Two leg joints of a motion platform share one seat. This is the floor of that seat. It does not move with the table, and works indoors.

Datum: the centre of its underside.
- Below is a flat iron face, about 200 x 220 mm and open in its middle, with M10 threads at (±85, ±40) and 8 mm dowels at (±85, 0), 13 mm proud. The distance between the dowels may stray by 0.5 mm.
- Above stand two bearing walls, 200 mm long in x and 32 mm thick. Their inner faces must be held at y = ±68, and their feet 17 mm above the datum.
- The walls are held by M8 screws at (±23, ±84), which reach 15 mm below the feet. An 8 mm dowel reaches 13 mm down from each wall, at (70, -84) and (-70, 84).
- The legs load the seat with up to 16.2 kN, pushing or pulling.
- Yearly need: 90.

Mass does not matter on the fixed side, so S235 plate is the cheap choice. It is cut to 200 x 200 x 20 mm and milled.

Each wall stands in a rebate 3 mm deep, whose shoulder at y = ±68 sets it across the seat. The 17 mm left below takes the M8 threads right through, about two diameters.

Each wall's dowel stands in a slot 8.02 mm wide and 9 mm long in y. It fixes the wall along x only and does not fight the shoulder.

The two dowels from below follow the same rule. One has an 8 mm reamed hole. The other has a slot that points at the first, so it stops the plate from turning while the spacing may stray by 0.5 mm.

Four 11 mm holes take the M10 screws. At full pull they carry 16.2 / 4 = 4.1 kN each on average.

CAD program (build123d, mm):

```python
"""Lower seat plate."""

from build123d import *

CLEARANCE = {3: 3.4, 4: 4.5, 5: 5.5, 6: 6.6, 8: 9, 10: 11, 12: 13.5}
DOWEL_D = 8
LOWER_SEAT = (200, 110)
SEAT_L, SEAT_T, REBATE = 200, 20, 3
SEAT_SCREW_EDGE = 15
SEAT_SCREW_Y = 40
DOWEL_SLOT = (DOWEL_D + 0.02, DOWEL_D + 1)  # width, length: it holds a dowel across, and leaves it 0.5 each way along
SLOT_PILOT, SEAT_SLOT_DEPTH = 7.5, 15  # the hole that a slot is milled from; the slot in a seat plate's underside
CHEEK_T = 32
CHEEK_SCREW_X = 23
CHEEK_Y, CHEEK_Z = (SEAT_L - CHEEK_T) / 2, SEAT_T - REBATE
CHEEK_DOWEL_X = 70  # the dowel, in its slot, sets a cheek along its rebate; across it the shoulder alone sets it
UP = (Align.CENTER, Align.CENTER, Align.MIN)


def grid_of(x, y):
    return [(-x, -y), (x, -y), (x, y), (-x, y)]


CHEEK_HOLES = grid_of(CHEEK_SCREW_X, CHEEK_Y)
CHEEK_DOWELS = [(CHEEK_DOWEL_X, -CHEEK_Y), (-CHEEK_DOWEL_X, CHEEK_Y)]


def seat_screws(seat):
    return grid_of(seat[0] / 2 - SEAT_SCREW_EDGE, SEAT_SCREW_Y)


def seat_dowels(seat):
    return [(side * (seat[0] / 2 - SEAT_SCREW_EDGE), 0) for side in (-1, 1)]


seat = LOWER_SEAT

hole, slot = seat_dowels(seat)
with BuildPart() as plate:
    Box(seat[0], SEAT_L, SEAT_T, align=UP)
    with Locations((0, -CHEEK_Y, CHEEK_Z), (0, CHEEK_Y, CHEEK_Z)):
        Box(seat[0], CHEEK_T, REBATE, align=UP, mode=Mode.SUBTRACT)
    with Locations(*CHEEK_HOLES):
        Hole(8 / 2)
    with Locations(*seat_screws(seat)):
        Hole(CLEARANCE[10] / 2)
    with Locations(hole):
        Hole(DOWEL_D / 2)
    with Locations(slot):
        Hole(SLOT_PILOT / 2)
    with BuildSketch():
        with Locations(slot):
            SlotOverall(DOWEL_SLOT[1], DOWEL_SLOT[0])
    extrude(amount=SEAT_SLOT_DEPTH, mode=Mode.SUBTRACT)
    with BuildSketch():
        with Locations(*CHEEK_DOWELS):
            SlotOverall(DOWEL_SLOT[1], DOWEL_SLOT[0], rotation=90)
    extrude(amount=SEAT_T, mode=Mode.SUBTRACT)

result = plate.part
```
